Users set an incubator's temperature by turning a knob and pressing it to confirm. The panel's flat face round the knob is the datum; heights are measured out from it.

An encoder gives the detents. Its 6 mm knurled shaft ends at a height of 17 mm, and its fixing nut, 10 mm across flats, stands 2 mm high. Turning takes 20 N mm, and pressing takes 5 N over 0.5 mm.

An aluminium grip ring is bonded onto the knob. It has a 34 mm bore and a 47 mm outside diameter, and must sit between 6 and 20 mm high.

Hands are gloved and often wet with 70% ethanol. The knob must push onto the shaft without a screw, and the nut must not be seen. 3,000 a year.

The metal ring takes the wear and the grip, so the knob inside it can be a light shell, moulded in PC-ABS with walls of about 2.5 mm.

A spigot of 33.9 mm fits the ring's bore with room for a film of adhesive. A step at 6 mm sets the ring's height. The front face ends at 19.5 mm, 0.5 below the ring's edge, so the ring protects it.

A boss in the middle grips the shaft over 8 mm. Its hole tapers slightly from 6 mm, so the knurl bites harder as the knob goes on. The shaft's end bottoms under the 2.5 mm front wall, which fixes the height and takes the push of a finger directly.

Below the ring a skirt, 44 mm across, comes down to 1.5 mm above the panel. It hides the nut and still leaves 1 mm when the knob is pressed. All walls taper one way, so a plain two-part mould makes it.

The part in OpenSCAD (millimetres):

```openscad
// Knob. z points out of the panel; the panel's flat face is at z = BEZEL_T, so take 16 off z for heights from it.

$fn = 96;

BEZEL_T = 16;
RING_BORE = 34;
RING_Z = [22, 36];
KNOB_RIM = BEZEL_T + 1.5;
eps = 0.01;

step = RING_Z[0];
front = RING_Z[1];
r = RING_BORE / 2 - 0.05;
rim = KNOB_RIM;

shaft_r = 3;
shaft_depth = 8;
shaft_taper = 0.6;

// A solid of revolution about z, from [radius, z] points.
module turned(profile) {
    rotate_extrude() polygon(profile);
}

module knob() {
    difference() {
        turned([
            [0, front - 0.5],
            [r - 0.15, front - 0.5],
            [r, step],
            [22, step],
            [22.2, rim],
            [19.8, rim],
            [19.7, step - 2.3],
            [r - 2.4, step - 2.3],
            [r - 2.6, front - 3],
            [5.2, front - 3],
            [5, front - 11],
            [0, front - 11]
        ]);
        // a 6 mm knurled encoder shaft bottoms here
        translate([0, 0, front - 11 - eps])
            cylinder(
                h = shaft_depth + eps,
                r1 = shaft_r + eps * tan(shaft_taper),
                r2 = shaft_r - shaft_depth * tan(shaft_taper)
            );
    }
}

knob();
```
